Design the jaw of a two-jaw gear puller. It hangs on a pin in the head and hooks behind the part to be pulled.

Datum: the pin axis, 21.5 mm from the tool's axis. The pin is 10.9 mm across, in a slot 14 mm wide whose floor is 11.5 mm inboard. With the jaws closed, the hook seat lies about 171 mm forward.

A 6 mm plate sliding along the tool sets the jaw's angle. Its front face moves from 97 mm forward (closed) to 18 mm (open). The jaw passes through its notch, 20.4 mm wide, with an outer wall 35.7 mm outboard of the pin. Two lugs stand 4.2 mm inside that wall, 14.4 mm apart; they must pull the jaw open. To let the jaw slant, the wall is rounded to 5 mm radius in front, and the lugs are bevelled at 45 degrees behind a 1 mm land at the front face.

Work is 30 to 180 mm across, through openings 25 mm wide, with 12 mm behind it on parts over 50 mm. Load: 26.5 kN along the tool. Oily, damp use; 8,000 a year.

The hook root decides this part. I choose 42CrMo4, drop forged flat, hardened to 45 HRC, zinc plated and baked. The forging has 3 degrees of draft; the eye, hook and back are machined.

The hook is 20 mm wide and 6 mm deep, with a 2.5 mm root radius. I estimate 1,050 MPa at the root against a yield near 1,280, still to be tested, so it cannot be thinner. A short flank square to the seat grips the rim, which would climb a slope.

The back is a straight track 13 mm outside the pin, sloping 13.5 degrees when closed. As the plate's notch wall runs along it, the jaw closes.

Two rails, about 3.6 mm thick where they stand out from the body and 19 mm over both, lie along the back for the lugs to pull on. The body between them is 13 mm thick and flares to the hook's width near the nose. The inner side is hollowed at the knee to make room for the rim of the work.

CAD program (build123d, mm):

```python
"""Jaw."""

from build123d import *

HEAD_D = 64
PIN_HOLE = 11
JAW_T, HOOK_W, FLARE_START, FLARE_END, FLARE_R = 13, 20, -102, -165, 80
EYE_R = 10.5  # inside the head
BACK, BACK_ANGLE, BACK_L = 13, 13.5, 112  # the straight back: its distance from the pivot, slope and length
RAIL_W, RAIL_T, RAIL_START, RAIL_END = 19, 4, 13, 111
KNEE, NOSE_INSIDE, NOSE_OUTSIDE = (13.5, -110), (6, -143), (26.5, -149)
KNEE_R, TAIL_R, SHOULDER_R = 85, 12, 6
JAW_DRAFT, JAW_EDGE, RAIL_ROOT = 3, 1.2, 0.8
JAW_STOCK = 1.5  # milled off the forged back and hook, with the flash line
ROOT, UNDERCUT = (-9, -171.5), 7  # the seat is square to the tool's axis on work of 67 mm
HOOK_DEPTH, ROOT_R = 6, 2.5  # the cutter leaves the root round
FLANK_H = 4.5  # square to the seat: it grips the rim of the work, which would climb a slope
CHIN, HEEL = (-5.5, -8.5), (10.5, -10)  # full enough for the root to bear the pull
TIP_R, CHIN_R, HEEL_R, THROAT_R = 1.5, 6, 10, 4
BACK_PLANE, HOOK_PLANE = Plane.XY.rotated((0, 0, BACK_ANGLE)), Plane(ROOT).rotated((0, 0, -UNDERCUT))


def jaw_forging():
    """The jaw as it leaves the dies, which part on z = 0."""
    back = BACK + JAW_STOCK
    eye, tail, shoulder = (BACK_PLANE.from_local_coords(p) for p in ((0.5 - EYE_R, EYE_R), (back, EYE_R), (back, -BACK_L)))
    flank, tip, chin, heel = (HOOK_PLANE.from_local_coords(p) for p in ((0, FLANK_H), (-HOOK_DEPTH, JAW_STOCK), CHIN, HEEL))
    with BuildPart() as jaw:
        with BuildSketch() as outline:
            with BuildLine():
                Polyline(shoulder, tail, eye, KNEE)
                inside = ThreePointArc(KNEE, NOSE_INSIDE, flank)
                throat = flank + inside % 1 * (FLANK_H - JAW_STOCK)
                Polyline(flank, throat, tip, chin, heel)
                ThreePointArc(heel, NOSE_OUTSIDE, shoulder)
            make_face()
            for corner, radius in ((KNEE, KNEE_R), (eye, EYE_R), (tail, TAIL_R), (shoulder, SHOULDER_R), (heel, HEEL_R), (chin, CHIN_R), (tip, TIP_R), (throat, THROAT_R)):
                fillet(outline.vertices().sort_by_distance(corner)[0], radius)
        extrude(amount=HOOK_W / 2 + 1)
        draft(jaw.faces().filter_by(Plane.XY, reverse=True), Plane.XY, JAW_DRAFT)
        with BuildSketch(Plane.YZ) as flare:  # the nose widens to the hook
            Polygon((2 * EYE_R, JAW_T / 2), (FLARE_START, JAW_T / 2), (FLARE_END, HOOK_W / 2), (heel.Y - 1, HOOK_W / 2), (heel.Y - 1, HOOK_W), (2 * EYE_R, HOOK_W), align=None)
            fillet(flare.vertices().filter_by(lambda v: heel.Y < v.X < 0), FLARE_R)
        extrude(amount=HEAD_D, both=True, mode=Mode.SUBTRACT)
        fillet(jaw.edges().filter_by(lambda e: e.bounding_box().min.Z > 1).filter_by(Axis.X, reverse=True), JAW_EDGE)
        with BuildPart() as rail:
            with BuildSketch(BACK_PLANE):
                with Locations(((back + BACK - RAIL_T) / 2, -(RAIL_START + RAIL_END) / 2)):
                    SlotOverall(RAIL_END - RAIL_START, RAIL_T + JAW_STOCK, rotation=90)
            extrude(amount=RAIL_W / 2, taper=JAW_DRAFT)
            fillet(rail.edges().group_by(Axis.Z)[-1], JAW_EDGE)
        fillet(jaw.edges().sort_by_distance(BACK_PLANE.from_local_coords((BACK - RAIL_T, -BACK_L / 2, JAW_T / 2)))[0], RAIL_ROOT)
        mirror(about=Plane.XY)
    return jaw.part


with BuildPart() as jaw:
    add(jaw_forging())
    Hole(PIN_HOLE / 2)
    with BuildSketch(HOOK_PLANE):  # seat and flank
        RectangleRounded(2 * HOOK_DEPTH, 2 * FLANK_H, ROOT_R, align=(Align.MAX, Align.MIN))
    extrude(amount=HOOK_W, both=True, mode=Mode.SUBTRACT)
    split(bisect_by=Plane.YZ.rotated((0, 0, BACK_ANGLE)).offset(BACK), keep=Keep.BOTTOM)  # the track for the plate's notch wall

result = jaw.part
```
